Behind the foam-filled part of a drone's right tail panel runs a fixed spar, to which the moving control surface is hinged. It also closes the panel. Datum: the hinge axis, lengths from the panel's upper end; mm.

- Panel length 688.
- The hinge barrels need the space up to 1.75 ahead of the axis.
- A servo frame bonded inside the lower skin begins 14 ahead of the axis.
- Skins 1.2 thick; their outer faces are 18.0 apart at 1.75 ahead of the axis and open forward by 0.088 per mm on each side. The axis lies 2 below the upper face.
- Four hinge points at 42, 357, 497 and 646, with barbed legs of 4.5 diameter that run forward and down at 35° and end 14 from the axis.
- The servo can pull with 94 N, taken mainly by the two middle hinges.
- 60 a year.

Between hinge barrels and servo frame there are 12 mm. I make the spar 11 thick, from 1.75 to 12.75 ahead of the axis, which keeps just over a millimetre from the frame.

It is spruce, sawn from one strip: straight-grained, light, and good to glue on all the faces that matter here. Top and bottom are bevelled to the skins, less 0.15 for glue, so the height grows from 15.3 at the back to 17.3 in front and both skins bear on their full width.

The hinge holes are 4.6 and follow the legs' 35°. They go right through. The first 2.1 mm of a leg lie outside the wood, so 11.9 mm of it are glued in. Each middle hinge sees about 47 N from the servo, spread over its barbs and glue. The open front ends must be plugged while the foam is poured.

The part in build123d (millimetres):

```python
"""Right ruddervator spar."""

import math
from dataclasses import dataclass
from functools import cache
from build123d import *

SKIN = 1.2
BOND = 0.15
EDGE, EDGE_BREAK = 1.8, 0.6  # half the thickness of a trailing edge; its broken corner
TAIL_HORN_X = 465
FLAP_CHORD = 80
FLAP_GAP = 2
HINGE_SPAR = 11
KNUCKLE = 1.75
HINGE_SINK = 2
HINGE_HOLE = 4.6
HINGE_LEGS = ((14, 35), (22, 25))
ARM = 34
SERVO_AHEAD, SERVO_LIFT = 144, 10.3  # its axis ahead of the trailing edge and inside the lower skin
BOOM_Z = 450
TAIL_Z, TAIL_SLOPE = 778, 25.5
TAIL_TOP_LE, TAIL_TOP_TE, TAIL_LOW_LE, TAIL_LOW_TE = -1345, -1640, -1335, -1655
TAIL_FOIL = (0.056, 0.3, 0.43)
TAIL_RUN = (TAIL_Z - BOOM_Z) / math.sin(math.radians(TAIL_SLOPE))
TAIL_IN, TAIL_OUT = 38, round(TAIL_RUN) - 36  # ends of a panel along its slope
SIDES = (1, -1)  # right, left
HIGH = (Align.CENTER, Align.CENTER, Align.MAX)


def point(place, *at):
    return (place * Pos(*at)).position


def across(x):
    """The plane of a rib: sketch x is y, sketch y is z."""
    return Plane.YZ.offset(x)


def spaced(a, b, steps):
    return [a + (b - a) * k / steps for k in range(steps + 1)]


def curve(points):
    return Edge.make_spline(points, parameters=list(range(len(points))))


def closed(edge, *corners):
    points = [edge.end_point(), *corners, edge.start_point()]
    return Wire([edge, *(Edge.make_line(a, b) for a, b in zip(points, points[1:]))])


def foil_height(back, chord, foil):
    """Half an aerofoil: an elliptic nose, a parabola from the crest, then flat to the trailing edge."""
    height, crest, flat = foil
    s = back / chord
    if s < crest:
        return (height * chord + EDGE) * math.sqrt(max(1 - (1 - s / crest) ** 2, 0))
    run = min(s, flat) - crest
    return EDGE + height * chord * (1 - (run**2 + 2 * run * max(s - flat, 0)) / ((flat - crest) * (2 - flat - crest)))


def foil_point(chord, foil, t):
    """(Distance behind the leading edge, height); t runs from 0 at the nose over 1 at the crest to 2 at the trailing edge."""
    height, crest, _ = foil
    if t < 1:
        return crest * chord * (1 - math.cos(t * math.pi / 2)), (height * chord + EDGE) * math.sin(t * math.pi / 2)
    pace = crest * math.pi / 2
    back = chord * (crest + pace * (t - 1) + (1 - crest - pace) * (t - 1) ** 2)
    return back, foil_height(back, chord, foil)


class Surface:
    """A lifting surface along x, with its chord in z = 0. face is 1 for the upper half, -1 for the lower."""

    def point(self, x, t, face, inset=0.0):
        def outside(x, t):
            le, te, foil = self.section(x, face)
            back, height = foil_point(le - te, foil, t)
            return Vector(x, le - back, face * height)

        if not inset:
            return outside(x, t)
        normal = (outside(x, t + 1e-3) - outside(x, t - 1e-3)).cross(outside(x + 0.5, t) - outside(x - 0.5, t)).normalized() * face
        return outside(x, t) - Vector(0, normal.Y, normal.Z) * (inset / (1 - normal.X**2))

    def half(self, x, face, inset=0.0, under=0.0):
        """The outline of one half. The outer corner of the trailing edge is broken; under carries the outline on past the chord."""
        points = [self.point(x, t, face, inset) for t in [-1 / 14] * bool(under) + spaced(0, 1, 14)[:-1] + spaced(1, 1.96, 13)]
        sweep = math.hypot(1, self.section(x + 0.5, face)[1] - self.section(x - 0.5, face)[1])
        tail = self.section(x, face)[1] + inset * sweep
        corner = [(0, EDGE - inset + 0.15)] if inset else [(EDGE_BREAK * sweep, EDGE + 0.1), (0, EDGE - EDGE_BREAK)]
        return closed(curve(points), *[Vector(x, tail + ahead, face * height) for ahead, height in [*corner, (0, -under)]])


@dataclass(frozen=True)
class Panel(Surface):
    """Straight taper through two stations (x, leading edge, trailing edge)."""

    inner: tuple
    outer: tuple
    upper: tuple
    lower: tuple

    def section(self, x, face=1):
        t = (x - self.inner[0]) / (self.outer[0] - self.inner[0])
        le, te = (a + (b - a) * t for a, b in zip(self.inner[1:], self.outer[1:]))
        return le, te, self.upper if face > 0 else self.lower

    def z(self, x, y, face, inset=0.0):
        le, te, foil = self.section(x, face)
        rise = (foil_height(le - y + 0.1, le - te, foil) - foil_height(le - y - 0.1, le - te, foil)) / 0.2
        return face * (foil_height(le - y, le - te, foil) - inset * math.hypot(1, rise))

    def middle(self, x, y):
        return (self.z(x, y, 1) + self.z(x, y, -1)) / 2

    def body(self, x0, x1, face, inset=0.0, under=0.0):
        return Solid.make_loft([self.half(x, face, inset, under) for x in (x0, x1)], ruled=True)


TAIL = Panel((0, TAIL_TOP_LE, TAIL_TOP_TE), (TAIL_RUN, TAIL_LOW_LE, TAIL_LOW_TE), TAIL_FOIL, TAIL_FOIL)


@dataclass(frozen=True)
class Flap:
    """A control surface, hinged under its upper skin. In its own frame x lies along the hinge and y forward."""

    panel: Panel
    start: float
    end: float
    horn_x: float
    travel: float
    screw: float

    @property
    def sweep(self):
        return math.atan(self.panel.section(1)[1] - self.panel.section(0)[1])

    def rise(self, face):
        height, crest, flat = self.panel.section(0, face)[2]
        return 2 * height / (2 - flat - crest) / math.cos(self.sweep)

    def z(self, y, face):
        """Height of the upper or lower face over the hinge."""
        return face * (EDGE + self.rise(face) * (FLAP_CHORD + y)) - self.hinge_z

    @property
    def hinge_z(self):
        return EDGE + self.rise(1) * FLAP_CHORD - HINGE_SINK

    def y(self, x, ahead=0.0):
        return self.panel.section(x)[1] + (FLAP_CHORD + ahead) / math.cos(self.sweep)

    def at(self, x, side=1):
        return Pos(side * x, self.y(x), self.hinge_z) * Rot(0, 0, side * math.degrees(self.sweep))

    def on(self, y, face):
        """A place on the upper or lower face, with z upward."""
        return Pos(0, y, self.z(y, face)) * Rot(face * math.degrees(math.atan(self.rise(face))), 0, 0)

    @property
    def hinges(self):
        return self.start + 40, self.horn_x - 70, self.horn_x + 70, self.end - 40

    @property
    def bay(self):
        return self.on(SERVO_AHEAD - FLAP_CHORD, -1)

    @property
    def servo(self):
        return point(self.bay, 0, 0, SERVO_LIFT)

    @property
    def eye(self):
        """The horn's eye: square to the line from hinge to servo, so that arm, rod and horn make a parallelogram."""
        return Vector(0, self.servo.Z, -self.servo.Y).normalized() * ARM

    def in_bay(self, at, side=1):
        return self.at(self.horn_x, side) * self.bay * Pos(side * at[0], at[1], 0)


RUDDERVATOR = Flap(TAIL, TAIL_IN + FLAP_GAP, TAIL_OUT - FLAP_GAP, TAIL_HORN_X, 25, 22)


def strip(flap, outline, start, end):
    """A bevelled strip along the hinge, with both ends cut in the line of flight."""
    with BuildPart() as part:
        with BuildSketch(Plane.YZ.offset(-20)):
            Polygon(*outline, align=None)
        extrude(amount=end - start + 60, dir=(1, 0, 0))
        split(bisect_by=Plane(flap.at(start).inverse() * Location(across(start))), keep=Keep.TOP)
        split(bisect_by=Plane(flap.at(start).inverse() * Location(across(end))), keep=Keep.BOTTOM)
    return part.part


def spar_section(flap):
    aft, fore = KNUCKLE, KNUCKLE + HINGE_SPAR
    return [(y, flap.z(y, face) - face * (SKIN + BOND) * math.hypot(1, flap.rise(face))) for y, face in ((fore, 1), (aft, 1), (aft, -1), (fore, -1))]


def hinge_leg(k):
    """The leg in the spar (0) or in the surface (1) runs down this place's z."""
    return Rot(SIDES[k] * (90 - HINGE_LEGS[k][1]), 0, 0)


def hinge_holes(flap, k, side=1):
    return [flap.at(flap.start - FLAP_GAP * (k == 0), side).inverse() * flap.at(x, side) * hinge_leg(k) for x in flap.hinges]


HINGE_DRILLED = HINGE_LEGS[1][0] + 1


@cache
def hinge_spar(flap):
    with BuildPart() as part:
        add(strip(flap, spar_section(flap), flap.start - FLAP_GAP, flap.end + FLAP_GAP))
        with Locations(*hinge_holes(flap, 0)):
            Cylinder(HINGE_HOLE / 2, HINGE_DRILLED, align=HIGH, mode=Mode.SUBTRACT)
    return part.part


result = hinge_spar(RUDDERVATOR)
```
